The motor driver chip on a robot car's board gives off 2.1 W in steady use and may reach 130 °C inside. It needs cooling in still room air at 25 °C.

Datum: the back of the chip's metal tab is y = 0, its middle x = 0, the board's upper face z = 0; +y points away from the chip. The tab is 20 mm wide and 1.6 mm thick and stands from z = 3.8 to 21.3, with a 3.75 mm hole at z = 18.5. An M3 x 5 screw comes through it from the front. The chip's body reaches to y = -4.6.

Two solder pins at (±8.7, 1.75) carry your part. Each has a knurled end, 1.58 mm in diameter and 4 mm long, above a collar that ends at z = 0.8. Tracks run underneath and must not be touched. The board's edge is at y = 11, and screw heads start at x = ±15.7. Quantity: 20,000 a year.

The section is the same over the whole height, so I extrude it in 6063-T6, saw it to 23.2 mm, then drill, tap and anodise it black.

The base is 23 mm wide and 3.5 mm thick. That leaves 1 mm of metal on each side of the 1.5 mm holes that the pins press into, and gives the M3 thread its full use: the screw enters 3.4 mm and doesn't reach the fins. The bottom sits on the collars, 0.8 mm above the tracks.

Six fins, 6.5 mm deep and about 3 mm apart at the root, end at y = 10, inside the board's edge. Two wings reach 6 mm forward beside the chip, with 0.2 mm of clearance at their roots, so the tab can't twist as the screw is tightened.

The surface clear of the chip is about 30 cm². At 10 W/m²K, 2.1 W raises it by roughly 70 K, to 95 °C. The chip should stand that, but the sink is too hot to touch; to be tested. It stands open on the car and can burn a finger, so I ask the board's designer to print a hot-surface sign, 8 mm wide, on each side of the sink: from x = ±12.5 to ±20.5 and within y = -5 to 3, ahead of the screw heads. Of the manual's writer I ask this warning: "Hot surface. Unplug the car and let the heat sink cool before you reach near it." Neither makes the sink any cooler; a finger that touches it in use still gets burnt.

The part in CadQuery (millimetres):

```python
"""Heat sink."""

import cadquery as cq

SIDES = (1, -1)
M3 = 3
SINK_W = 23
SINK_H = 24
SINK_BASE = 3.5
SINK_WING = 6
SINK_FIN = 6.5
SINK_FINS = 6
FIN_ROOT = 1.3
FIN_TIP = 0.9
SINK_PIN_AT = (8.7, SINK_BASE / 2)
SINK_PIN_D = 1.5
SINK_PIN_L = 4
SINK_LIFT = 0.8
BRIDGE_SCREW_Z = 18.5


def both(x, y):
    return [(s * x, y) for s in SIDES]


def row(x, y, ways, pitch):
    return [(x + (k - (ways - 1) / 2) * pitch, y) for k in range(ways)]


def sink_outline():
    """The extruded section: two wings beside the chip, and tapered fins behind."""
    half, points = SINK_W / 2, []
    for x, y in row(0, SINK_BASE, SINK_FINS, (SINK_W - FIN_ROOT) / (SINK_FINS - 1)):
        points += [
            (x - FIN_ROOT / 2, y),
            (x - FIN_TIP / 2, y + SINK_FIN),
            (x + FIN_TIP / 2, y + SINK_FIN),
            (x + FIN_ROOT / 2, y),
        ]
    wing = [(half, -SINK_WING), (half - FIN_TIP, -SINK_WING), (half - FIN_ROOT, 0)]
    return points + wing + [(-x, y) for x, y in reversed(wing)]


base = cq.Workplane("XY").workplane(offset=SINK_LIFT)
pin_holes = base.pushPoints(both(*SINK_PIN_AT)).circle(SINK_PIN_D / 2).extrude(SINK_PIN_L + 1)
screw_hole = cq.Workplane("XZ").center(0, BRIDGE_SCREW_Z).circle(M3 / 2).extrude(-SINK_BASE)

result = (
    base.polyline(sink_outline())
    .close()
    .extrude(SINK_H - SINK_LIFT)
    .cut(pin_holes)
    .cut(screw_hole)
)
```
